- Function: the left side of a display figure's open sheet-metal body, carrying an arm and a leg on its outer face.
- Datum: bottom edge at mid-depth; heights up, depths positive to the rear.
- Arm: four M5 bolts at heights 164 and 237, depths ±66.
- Leg: two M5 bolts at height 112, depths 7 and −65. All six are put in and tightened from outside.
- Floor: a flange inside the foot, riveted at height 16, depths ±45.
- Roof: meets the outer face at height 361.7 and rises 4° away from it. Its side lips lap outside a body 154 mm deep, with 0.5 mm of play a side.
- Worst load: 100 N sideways on the arm's hand pulls one arm bolt with about 188 N.
- Indoors, touched by visitors, bright finish wanted.
- One a year.

A flat sheet would flex under a 188 N pull at one bolt, so the wall is a shallow tray: 1.2 mm stainless 430 with 12 mm lips folded in along both sides. The arm's bolts sit beside these lips, where it is stiffest. Peak stress under the hand load is estimated at 205 MPa against a yield of about 260 MPa, still to be tested.

The bolts come from outside, so the wall has six 6.4 mm holes for M5 clinch nuts. The bend starts 74.6 mm from the middle, so the centres of the arm's nuts are 8.6 mm from it.

At the top an 18 mm flange folds in by 86° to lie under the sloping roof. It is 147 mm wide and ends about 2 mm short of each lip. The holes shared with the roof are drilled through the roof with the body clamped square. A 20 mm round port is cut near the top. Visitors can touch the wall's cut edges, and 1.2 mm sheet left sharp can cut a finger, so the whole outline and the port's rim are deburred and rounded to about 0.3 mm before folding. The six nut holes must not be deburred or rounded, as the nuts grip by the metal at their edges.

The model, in CadQuery:

```python
"""Left wall. Heights run along X from the bottom edge, depths along Y from mid-depth, and Z points into the body from the outer face.
The bolts' constants are places in the whole figure, whose zero lies 72 below the bottom edge and 3 behind mid-depth;
only the arm bolts' 66 is counted from mid-depth."""

from math import cos, radians, sin, tan
import cadquery as cq

RIVET_HOLE = 3.2
CLINCH_HOLE = 6.4  # self-clinching nut M5
PINE = 19
FOOT_H = 72
HIP_Z = 120
LEFT_HEEL = (197, 20)
LEFT_ARM_BOLTS_Z, LEFT_ARM_BOLTS_ACROSS = (236, 309), 66  # as near the wall's stiff lips as a nut can be clinched
SHEET, BEND_R = 1.2, 1.2
DEPTH, MID_Y = 154, -3
LIP = 12
FLANGE = 18
FLANGE_W = 147
RIVET_IN, RIVET_ACROSS = 7, 45
ROOF_RIVET_IN = 12
ROOF_END_GAP, CORNER_RIVET_DOWN = 0.5, 10.5
RIGHT_X = -155
RIGHT_H = 335
RIGHT_LEAN = 6
LEFT_X = LEFT_HEEL[0] - 2 * PINE
ROOF_FALL = 4
PORT, PORT_D = (326, -50), 20
FLOOR_RIVET_UP = 15
LEFT_HIP_BOLTS = [(4, 184), (-68, 184)]  # y, z


def setback(angle, t=SHEET, r=BEND_R):
    """From the start of a bend to its sharp outside corner."""
    return (r + t) * tan(radians(angle / 2))


SIDES = (-1, 1)
SQUARE = setback(90)
WEB = DEPTH - 2 * SQUARE
EAVE_X = RIGHT_X + RIGHT_H * sin(radians(RIGHT_LEAN))
EAVE_Z = HIP_Z + RIGHT_H * cos(radians(RIGHT_LEAN))
ROOF_L = (LEFT_X - EAVE_X) / cos(radians(ROOF_FALL))
LEFT_H = EAVE_Z - ROOF_L * sin(radians(ROOF_FALL)) - FOOT_H
# The underside of the roof: x runs in from the wall's sharp top corner, and the normal points out of the body.
ROOF = cq.Plane(
    origin=(LEFT_H, 0, 0),
    xDir=(sin(radians(ROOF_FALL)), 0, cos(radians(ROOF_FALL))),
    normal=(cos(radians(ROOF_FALL)), 0, -sin(radians(ROOF_FALL))),
)
CORNER_RIVET = ROOF.toWorldCoords((RIVET_IN - ROOF_END_GAP, 0, SHEET - CORNER_RIVET_DOWN))
ROOF_RIVETS = [(ROOF_RIVET_IN, side * RIVET_ACROSS) for side in SIDES]
LEFT_FLOOR_RIVETS = [(FLOOR_RIVET_UP + 1, side * RIVET_ACROSS) for side in SIDES]
LEFT_ARM_BOLTS = [(MID_Y + side * LEFT_ARM_BOLTS_ACROSS, z) for z in LEFT_ARM_BOLTS_Z for side in SIDES]
CLINCH_NUTS = [(z - FOOT_H, y - MID_Y) for y, z in LEFT_ARM_BOLTS + LEFT_HIP_BOLTS]


def flange(start, way, angle, height, width, t=SHEET, r=BEND_R):
    """A flange that folds up from a web at start; height is measured from the sharp outside corner."""
    plane = cq.Plane(origin=start, xDir=way, normal=cq.Vector(*way).cross(cq.Vector(0, 0, 1)))
    a = radians(angle)
    leg = height - setback(angle, t, r)

    def on_bend(radius, turn):
        return (radius * sin(turn), r + t - radius * cos(turn))

    return (
        cq.Workplane(plane)
        .moveTo(0, 0)
        .threePointArc(on_bend(r + t, a / 2), on_bend(r + t, a))
        .line(leg * cos(a), leg * sin(a))
        .line(-t * sin(a), t * cos(a))
        .line(-leg * cos(a), -leg * sin(a))
        .threePointArc(on_bend(r, a / 2), (0, t))
        .close()
        .extrude(width / 2, both=True)
    )


fold = 90 - ROOF_FALL
top = LEFT_H - setback(fold)
# Drawn square, the outline and the port's rim are deburred and rounded to about 0.3 before folding; the nut holes stay as cut.
wall = cq.Workplane("XY").box(top, WEB, SHEET, centered=(False, True, False))
for side in SIDES:
    wall = wall.union(flange((top / 2, side * WEB / 2, 0), (0, side, 0), 90, LIP, top))
wall = wall.union(flange((top, 0, 0), (1, 0, 0), fold, FLANGE, FLANGE_W))

port = cq.Workplane("XY").center(*PORT).circle(PORT_D / 2).extrude(2 * SHEET, both=True)
floor_rivets = (
    cq.Workplane("XY").pushPoints(LEFT_FLOOR_RIVETS).circle(RIVET_HOLE / 2).extrude(2 * SHEET, both=True)
)
clinch_nuts = cq.Workplane("XY").pushPoints(CLINCH_NUTS).circle(CLINCH_HOLE / 2).extrude(2 * SHEET, both=True)
corner_rivets = cq.Workplane("XZ", origin=CORNER_RIVET.toTuple()).circle(RIVET_HOLE / 2).extrude(DEPTH, both=True)
roof_rivets = cq.Workplane(ROOF).pushPoints(ROOF_RIVETS).circle(RIVET_HOLE / 2).extrude(2 * SHEET, both=True)

result = wall.cut(port).cut(floor_rivets).cut(clinch_nuts).cut(corner_rivets).cut(roof_rivets)
```
